When a fuse blows, its striker tips a lever at 12 kV. This link carries the movement down to an earthed trip rod, and it has to insulate the one from the other.

The link joins two pins of 5 mm, 221.9 mm apart. At each end it enters a fork with a slot 6.6 mm wide. The fork's floor is 15 mm behind the pin at the lever, and 48 mm at the rod.

It is pulled with about 50 N while tripping and pushed lightly on the way back. The rod turns only 15°, so the link swings a little at both pins.

We want at least 220 mm of creepage from pin to pin, in a flame-retardant material, for a dry room. There is one on each of three poles: 6,000 a year.

Insulation shapes this link, not strength. 50 N on the eye's (11 - 5.2) x 6 mm is under 2 MPa, so flame-retardant PA6 is ample, and 6,000 a year pay for a mould.

The bar is 11 mm wide and 6 mm thick, which leaves 0.6 mm of play in the forks. The eyes are 5.2 mm for the 5 mm pins. Both faces are cored out to a 3 mm web, so that the section is even and cools without sinking. Draft runs 1° both ways from the middle plane, and the gate sits at one eye.

A plain bar would give 221.9 - 5.2 = 217 mm of creepage, just too little. Six thin round sheds, 19 mm across, add a good 5 mm each, even over the bar's corners, and bring it to about 248. They stand 24 mm apart round the middle. The outermost is 51 mm from its pin, well clear of the forks.

The model, in FreeCAD:

```python
"""Trip link."""

import math
import FreeCAD as App
import Part
from FreeCAD import Vector

SHAFT_Z = 70
TRIP = (-105, SHAFT_Z)
MOULD_DRAFT = 1
WALL = 3
RIB_ROOT = 0.8
LEVER_TAIL = (-174, 252)
LINK_PIN_D = 5
TRIP_CRANK_R = 58

TRIP_PIN = (TRIP[0] + TRIP_CRANK_R, TRIP[1])


def lobes(x1, x2, r, z):
    """A wire stretched round two circles of radius r on the x axis, taken anticlockwise."""
    a, b = Vector(x1, -r, z), Vector(x2, -r, z)
    c, d = Vector(x2, r, z), Vector(x1, r, z)
    return Part.Wire([
        Part.LineSegment(a, b).toShape(),
        Part.Arc(b, Vector(x2 + r, 0, z), c).toShape(),
        Part.LineSegment(c, d).toShape(),
        Part.Arc(d, Vector(x1 - r, 0, z), a).toShape(),
    ])


def drafted(x1, x2, r, bottom, top, draft):
    """A solid on lobes, drawn in by the draft angle as it rises."""
    r_top = r - (top - bottom) * math.tan(math.radians(draft))
    return Part.makeLoft([lobes(x1, x2, r, bottom), lobes(x1, x2, r_top, top)], True, True)


def pocket(x1, x2, r, top, floor=WALL / 2):
    """It cores a moulding out from above, down to its web."""
    room = drafted(x1, x2, r, floor, top, -MOULD_DRAFT)
    root = [e for e in room.Edges if all(abs(v.Z - floor) < 1e-4 for v in e.Vertexes)]
    return room.makeFillet(RIB_ROOT, root)


def shed(at, across):
    """A creepage rib round the x axis of an insulating rod."""
    profile = Part.makePolygon([
        Vector(at - 1.8, 0, 0),
        Vector(at + 1.8, 0, 0),
        Vector(at + 0.9, 0, across / 2),
        Vector(at - 0.9, 0, across / 2),
        Vector(at - 1.8, 0, 0),
    ])
    rib = Part.Face(profile).revolve(Vector(0, 0, 0), Vector(1, 0, 0), 360)
    rim = [e for e in rib.Edges if isinstance(e.Curve, Part.Circle)]
    return rib.makeFillet(0.7, rim)


def make_trip_link():
    length = math.dist(TRIP_PIN, LEVER_TAIL)
    half = drafted(0, length, 5.5, 0, 3, MOULD_DRAFT)
    half = half.cut(pocket(8.5, length - 8.5, 2.7, 3))
    link = half.fuse(half.mirror(Vector(0, 0, 0), Vector(0, 0, 1))).removeSplitter()
    sheds = [shed(length / 2 + (k + 0.5) * 24, 19) for k in range(-3, 3)]
    link = link.multiFuse(sheds).removeSplitter()
    for x in (0, length):
        link = link.cut(Part.makeCylinder((LINK_PIN_D + 0.2) / 2, 20, Vector(x, 0, -10)))
    return link


result = make_trip_link()
Part.show(result)
```
